A generator canopy's largest door, 1,236 mm wide and 1,520 mm high, has a 2 mm steel skin that needs stiffening across its middle. From the door's centre, the hinge side's folded lip begins at 596 mm, and on the other side the latch's housing begins at 384 mm. Sound lining 40 mm thick covers the skin's back above and below, and leaves a band 200 mm high free at mid-height. The seals along top and bottom push the shut door outward with 100 N per metre of width between them. An upright earthing tab, 120 × 20 mm, must be welded to the part 548 mm from the centre on the hinge side, level with the lining's face. One is needed per set, 200 a year.

The free band suggests a wide, shallow channel welded with its open side to the skin, so that skin and channel close into a box. It is 198 mm high, 1 mm clear of each lining, and 40 mm deep, which brings its face level with them and puts the earthing tab where it is wanted.

Its length of 940 mm runs from 1 mm off the hinge-side lip to 39 mm short of the latch's housing.

With 1.5 mm DC01, channel and skin together have a second moment of about 290,000 mm⁴; the same strip of bare skin has 132. Under 100 N/m the box bends about 0.02 mm over its length, so the door's middle stays flat.

Two folds make it from one laser-cut blank, with no tool of its own. Being the door's own kind of steel, it welds to the skin and is painted with it.

CAD program (build123d, mm):

```python
"""Service door rail.

x = 0 is the rail's middle, 125 mm from the door's centre toward the hinges, which lie at -x.
z = 0 is the face that lies level with the lining's; the skin's back is at z = -40."""

import math
from collections import namedtuple
from build123d import *

SHEET = 2  # the door's skin; this rail is 1.5
X, Y, Z = Vector(1, 0, 0), Vector(0, 1, 0), Vector(0, 0, 1)


def polar(r, angle):
    return r * math.cos(math.radians(angle)), r * math.sin(math.radians(angle))


BEND_RADIUS = {1: 1, 1.5: 1.5, 2: 3, 3: 3, 4: 4, 6: 8, 8: 10, 10: 12}  # inside radius for each thickness
Leg = namedtuple("Leg", "length angle low high", defaults=(90, None, None))


def pan(x0, x1, y0, y1, t=SHEET, r=None, **flanges):
    """Folded sheet: its face lies on z = 0 and its metal below. left, right, bottom and top are chains of legs.
    A positive angle folds toward the metal's side; lengths run along the face's side to the sharp corners;
    low and high shorten a leg at the two ends of its edge."""
    r = r or BEND_RADIUS[t]
    setback = lambda leg: (r + t * (leg.angle > 0)) * math.tan(math.radians(abs(leg.angle)) / 2)
    edge = {side: setback(flanges[side][0]) if side in flanges else 0 for side in ("left", "right", "bottom", "top")}
    solids = [Solid.make_box(x1 - x0 - edge["left"] - edge["right"], y1 - y0 - edge["bottom"] - edge["top"], t, Plane((x0 + edge["left"], y0 + edge["bottom"], -t)))]
    sides = {"left": ((x0, y0), -X, Y), "right": ((x1, y0), X, Y), "bottom": ((x0, y0), -Y, X), "top": ((x0, y1), Y, X)}
    for side, legs in flanges.items():
        corner, heading, along = sides[side]
        span, ends = (y1 - y0, (edge["bottom"], edge["top"])) if along == Y else (x1 - x0, (edge["left"], edge["right"]))
        usual = [min(e, t + 0.2) for e in ends]
        point, inward = Vector(corner) - heading * edge[side], -Z
        strip = lambda wire, low, high: Solid.extrude(Face(wire).translate(along * low), along * (span - low - high))
        for leg, following in zip(legs, [*legs[1:], None]):
            own = [u if given is None else given for u, given in zip(usual, leg[2:])]
            arm = r + t if leg.angle > 0 else -r
            centre = point + inward * arm
            normals = [inward * c - heading * s for c, s in (polar(1, leg.angle * k / 2) for k in range(3))]
            face, back = [centre - n * arm for n in normals], [centre - n * (arm - t) for n in normals]
            bend = Wire([Edge.make_three_point_arc(*face), Edge.make_line(face[2], back[2]), Edge.make_three_point_arc(*back[::-1]), Edge.make_line(back[0], face[0])])
            solids.append(strip(bend, *map(max, ends, own)))
            c, s = polar(1, leg.angle)
            heading, inward = heading * c + inward * s, normals[2]
            point = face[2] + heading * (leg.length - setback(leg) - (setback(following) if following else 0))
            solids.append(strip(Wire.make_polygon([face[2], point, point + inward * t, back[2]]), *own))
            ends = own
    add(solids)


LINING = 40
DOOR_BAND = 200
SERVICE_RAIL = 940
length = SERVICE_RAIL

wall = [Leg(LINING)]
with BuildPart() as p:
    pan(-length / 2, length / 2, 1 - DOOR_BAND / 2, DOOR_BAND / 2 - 1, 1.5, bottom=wall, top=wall)

result = p.part
```
